A robot's arm hangs beside a long box beam and twists it. Near each end, just beside the column that the beam rests on, the tube must be kept from racking out of square.

- Beam: square tube of 350 mm with a 16 mm wall; inside 318 mm square, with 4 mm corner radii.
- Place: square across the tube. Measured from the part's inner face, the tube's top wall ends 40 mm further out and its bottom wall 390 mm, as the end is cut at 45°.
- It goes in through that open end and is fixed for good from there.
- Torque at the support: up to 11 kN m.
- The end is closed by a cap afterwards.

Two go into each beam, 60 a year.

A plate across the tube holds its four walls square. The torque flows round the walls as T/2A = 11×10⁶/(2 × 334²) = 49 N/mm, and the plate's edges take that up. In 10 mm S235 this is 5 MPa, so the thickness is chosen for easy welding to a 16 mm wall, not for strength.

Each plate is cut to its own tube. A rolled tube of 350 mm may be 2 to 3.5 mm under size across, and a plate of 317.6 mm, with 0.2 mm a side in a tube of exact size, would then be 1.6 to 3.1 mm too large to go in. Before the plate is cut, the tube's inside is measured both ways, from the open end to the plate's place, and the least width and height found are put into the program. It makes the plate 2 mm smaller than these, which is 316 mm square in a tube of exact size, as drawn below. A fillet weld closes the gap of 1 mm a side. The plate is marked with its tube's end and its upper edge, as width and height may differ.

The corners are measured too, and the plate's get the largest radius found. It is drawn with 16 mm, as a rolled tube with a 16 mm wall mostly has inside corners of that radius or more; there radii of 10 mm would catch by 1 mm, even with 1 mm a side. In corners of 4 mm, radii of 16 mm go in but leave 6 mm open, so for such a tube the plate gets 4 mm as well. The plate takes up 10 of the 40 mm to the top wall's end, and the weld is reached through the mitre.

A 120 mm hole in the middle saves 0.9 kg; across it the shear rises to only 8 MPa. Laser cutting makes outline and hole together.

The part in build123d (millimetres):

```python
"""Bulkhead."""

from build123d import *

PLATE = 10
TUBE = 350
BEAM_WALL = 16
# Measure each tube before its plate is cut, and put in what is found; these are for a tube of exact size
INSIDE_W = TUBE - 2 * BEAM_WALL  # least width
INSIDE_H = TUBE - 2 * BEAM_WALL  # least height
INSIDE_R = 16  # largest corner radius
WELD_GAP = 1  # a side
MANHOLE = 120

with BuildPart() as part:
    with BuildSketch():
        RectangleRounded(INSIDE_W - 2 * WELD_GAP, INSIDE_H - 2 * WELD_GAP, INSIDE_R)
        Circle(MANHOLE / 2, mode=Mode.SUBTRACT)
    extrude(amount=PLATE)

result = part.part
```
